Design the piece that fixes a tire rack's steel upright to a wooden stud; there are four on each rack, two on the left upright and two on the right, or 80,000 a year. The upright's back face is 30 mm wide, and the stud's centre line runs parallel to it, 30 mm to one side of the upright's own centre line. Two 1/4 in lag screws go into the stud. The upright also has two 8 mm through holes on its centre line, 25 mm above and below the middle of this piece, for spare screws into a solid wall. The worst pull away from the wall is 840 N, and nothing may yield at one and a half times that. It will live in a damp garage.

A flat plate welded across the back of the upright does the job, with a 30 mm tab reaching over the stud. It is 60 x 90 mm, with four 8 mm holes on a 30 x 50 mm grid: one pair on the stud's centre line, the other in line with the upright's holes. The pattern is symmetrical, so the same plate serves left and right, top and bottom.

The stud screws sit 15 mm from the upright's side. There 840 N gives 12.6 N·m on a section 90 mm wide. At 3 mm thick that is 93 MPa, or 140 MPa with the reserve, which mild steel S235 bears. At 2 mm it would be 315 MPa and yield.

At this volume the plate is pierced and blanked from strip in a die. Its corners have a 1.5 mm radius for the die's sake, and the holes stay at least 11 mm from any edge. It is tumbled, welded and powder coated with the frame.

The part in FreeCAD (millimetres):

```python
"""Wall plate."""

import FreeCAD as App
import Part
from FreeCAD import Vector

TUBE = 30
PLATE_W, PLATE_H, PLATE_T = 60, 90, 3
PLATE_R = 1.5  # corners rounded for the blanking die
LAG_HOLE, LAG_PITCH = 8, 50  # each tab takes two 1/4 in lag screws, on the stud's centre line
LAG_COLUMNS = PLATE_W - TUBE

plate = Part.makeBox(PLATE_W, PLATE_H, PLATE_T, Vector(-PLATE_W / 2, -PLATE_H / 2, 0))
corners = [e for e in plate.Edges if e.BoundBox.ZLength > PLATE_T / 2]
plate = plate.makeFillet(PLATE_R, corners)

holes = [
    Part.makeCylinder(LAG_HOLE / 2, PLATE_T + 2, Vector(x, y, -1))
    for x in (-LAG_COLUMNS / 2, LAG_COLUMNS / 2)
    for y in (-LAG_PITCH / 2, LAG_PITCH / 2)
]
plate = plate.cut(holes)

result = plate
Part.show(result)
```
